This part is the foot of a wood-fired samovar. It stands on the table and carries everything else. Heights are from the table, radii from the upright axis.

- The stem above ends in a flat foot, Ø111 and 0.76 mm thick, with its underside at 35.2 mm. The part must centre it for welding.
- Load from above is about 100 N. With water and a full teapot on top, the centre of mass is about 260 mm up, and the samovar must stand on a 10° slope.
- Ash falls through the middle in a stream up to Ø52.
- An ash pan is fitted from below: a six-sided cup, 66 mm across flats and 13 mm deep, with a Ø104 flange. Three sprung tongues, each 40° long between radii 42 and 48 mm, pass up through the part. A 42° twist, anticlockwise from above, lands them on its upper face, where each presses with 3.5 N.
- Stay within 115 mm of the axis, to leave room for a glass.
- Outdoor use, visible, 20,000 a year.

The base needs a wide stance, a flat deck and an opening for ash, all in one visible piece. I draw it from 1.21 mm stainless 304, then trim the scallops and feet and buff it.

Four feet on the diagonals reach about 100 mm from the axis. The tipping edge is then at least 70 mm out, and atan(70 / 260) gives 15° against the 10° asked. Each leg is an arched form blended into the skirt, which is stiffer than a flat tab. The skirt slopes 20° so that it leaves the punch.

The deck is sunk 0.76 mm, so the stem's foot lies flush in it with about 0.2 mm of play all round. The Ø62 hole is wider than the ash stream and narrower than the pan's cup, so ash lands in the cup. Three slots, 0.6 mm wider than the tongues on each side, run 44.5° round; their ends stop the twist.

CAD program (FreeCAD, mm):

```python
"""Base."""

from math import copysign, cos, radians, sin, tan
import FreeCAD as App
import Part
from FreeCAD import Vector

SHELL_T = 0.76
HEAVY_T = 1.21
BASE_Z = 36
TANK_R = 105
SKIRT_R, SKIRT_DRAFT, SKIRT_H, LEG_BLEND, STEM_R, DECK_Z = 61.5, 20, 50, 5, 55.5, BASE_Z - SHELL_T
SKIRT = [(SKIRT_R + SKIRT_H * tan(radians(SKIRT_DRAFT)), BASE_Z - SKIRT_H, 0), (SKIRT_R, BASE_Z, 4), (STEM_R + 1.9, BASE_Z, 2.5), (STEM_R + 0.6, DECK_Z, 1.5)]
LEGS, LEG_AT, LEG_Z, LEG_SLOPE, RIB_AT, RIB_TILT = 4, 83.5, -13, 36, (12.8, 0, 10), 9
LEG = [(16.5, -17, 0), (24.3, -1, 22), (17.8, 14, 12), (23.6, 39, 14), (24, 46, 0)]
RIB = [(4, 0, 0), (6.5, 26, 16), (2.5, 33, 0)]
SCALLOP = [(0, 16, 0.8), (14, 11.5, 11), (24.5, 26.5, 6), (43, 13, 25), (49.5, -1, 0)]
ASH_HOLE = 62
TONGUES = 3
TONGUE_R0 = 42
TONGUE_R1 = 48
TONGUE_PLAY = 0.6
TWIST = 42
ROOT_ARC = 2.5

Y_AXIS = Vector(0, 1, 0)
Z_AXIS = Vector(0, 0, 1)


def with_neighbours(corners):
    return zip(corners[-1:] + corners[:-1], corners, corners[1:] + corners[:1])


def outline(corners):
    """A closed wire from (x, z, corner radius)."""
    bends = []
    for before, corner, after in with_neighbours(corners):
        point, r = Vector(corner[0], 0, corner[1]), corner[2]
        if not r:
            bends.append((point, point, point, r))
            continue
        back = (Vector(before[0], 0, before[1]) - point).normalize()
        ahead = (Vector(after[0], 0, after[1]) - point).normalize()
        half = back.getAngle(ahead) / 2
        middle = point + (back + ahead).normalize() * (r / sin(half) - r)
        bends.append((point + back * (r / tan(half)), middle, point + ahead * (r / tan(half)), r))

    last = bends[-1][2]
    edges = []
    for start, middle, end, r in bends:
        edges.append(Part.LineSegment(last, start).toShape())
        if r:
            edges.append(Part.Arc(start, middle, end).toShape())
        last = end
    return Part.Wire(edges)


def mirrored(half):
    """Corners on +x and their mirror image."""
    return half + [(-x, y, r) for x, y, r in reversed(half) if x]


def shrunk(corners, inset):
    """Counterclockwise corners, moved inwards; bends keep their centres."""
    moved = []
    for before, corner, after in with_neighbours(corners):
        point, r = Vector(*corner[:2]), corner[2]
        arriving = (point - Vector(*before[:2])).normalize()
        leaving = (Vector(*after[:2]) - point).normalize()
        turn = arriving.cross(leaving).z
        point = point + (leaving - arriving) * (inset / turn)
        moved.append((point.x, point.y, r - copysign(inset, turn) if r else 0))
    return moved


def turned(profile, inset=0):
    """The full round body inside a profile, or inset below it."""
    half = shrunk(mirrored(profile), inset)[: len(profile)]
    # The seam is on -x, the buried side of legs and ribs
    half = [(-x, y, r) for x, y, r in half]
    section = outline(half + [(0, half[-1][1], 0), (0, half[0][1], 0)])
    return Part.Face(section).revolve(Vector(0, 0, 0), Z_AXIS, 360)


def above(z):
    """A block that holds all of the base above a height."""
    return Part.makeBox(4 * TANK_R, 4 * TANK_R, TANK_R, Vector(-2 * TANK_R, -2 * TANK_R, z))


def base_form(inset=0):
    """All that lies under the base's outer face, or inset below it."""
    leg = turned(LEG, inset)
    rib = turned(RIB, inset)
    leg_places = [
        App.Placement(Vector(0, 0, 0), App.Rotation(Z_AXIS, (180 + 360 * i) / LEGS))
        * App.Placement(Vector(LEG_AT, 0, LEG_Z), App.Rotation(Y_AXIS, LEG_SLOPE - 90))
        for i in range(LEGS)
    ]
    rib_place = App.Placement(Vector(*RIB_AT), App.Rotation(Y_AXIS, RIB_TILT))
    legs = [leg.transformed(place.toMatrix()) for place in leg_places]
    ribs = [rib.transformed((place * rib_place).toMatrix()) for place in leg_places]
    form = turned(SKIRT, inset).fuse(legs + ribs).common(above(-2))
    cones = [f for f in form.Faces if isinstance(f.Surface, Part.Cone)]
    skirt = max(cones, key=lambda f: f.Area)
    joints = [e for e in skirt.Edges if isinstance(e.Curve, Part.BSplineCurve)]
    return form.makeFillet(LEG_BLEND + inset, joints)


def sectors(r0, r1, start, end):
    """A piece of a ring between two angles, at each of the ash pan's tongues."""

    def at(r, angle):
        return Vector(r * cos(radians(angle)), r * sin(radians(angle)), BASE_Z)

    middle = (start + end) / 2
    wire = Part.Wire([
        Part.LineSegment(at(r0, start), at(r1, start)).toShape(),
        Part.Arc(at(r1, start), at(r1, middle), at(r1, end)).toShape(),
        Part.LineSegment(at(r1, end), at(r0, end)).toShape(),
        Part.Arc(at(r0, end), at(r0, middle), at(r0, start)).toShape(),
    ])
    sector = Part.Face(wire).extrude(Vector(0, 0, -2 * HEAVY_T))
    upright = [e for e in sector.Edges if abs(e.Vertexes[0].Z - e.Vertexes[-1].Z) > HEAVY_T]
    sector = sector.makeFillet(TONGUE_PLAY, upright)
    return [sector.rotated(Vector(0, 0, 0), Z_AXIS, 360 / TONGUES * i) for i in range(TONGUES)]


def tongue_slots():
    return sectors(TONGUE_R0 - TONGUE_PLAY, TONGUE_R1 + TONGUE_PLAY, -TWIST - ROOT_ARC, 0)


base = base_form().cut(base_form(HEAVY_T)).common(above(0))
scallop = Part.Face(outline(mirrored(SCALLOP))).extrude(Vector(0, 2 * TANK_R, 0))
scallop.translate(Vector(0, -TANK_R, 0))
for angle in (0, 90):
    base = base.cut(scallop.rotated(Vector(0, 0, 0), Z_AXIS, angle))
base = base.cut(Part.makeCylinder(ASH_HOLE / 2, 2 * HEAVY_T, Vector(0, 0, BASE_Z - 2 * HEAVY_T)))
for slot in tongue_slots():
    base = base.cut(slot)

result = base
Part.show(result)
```
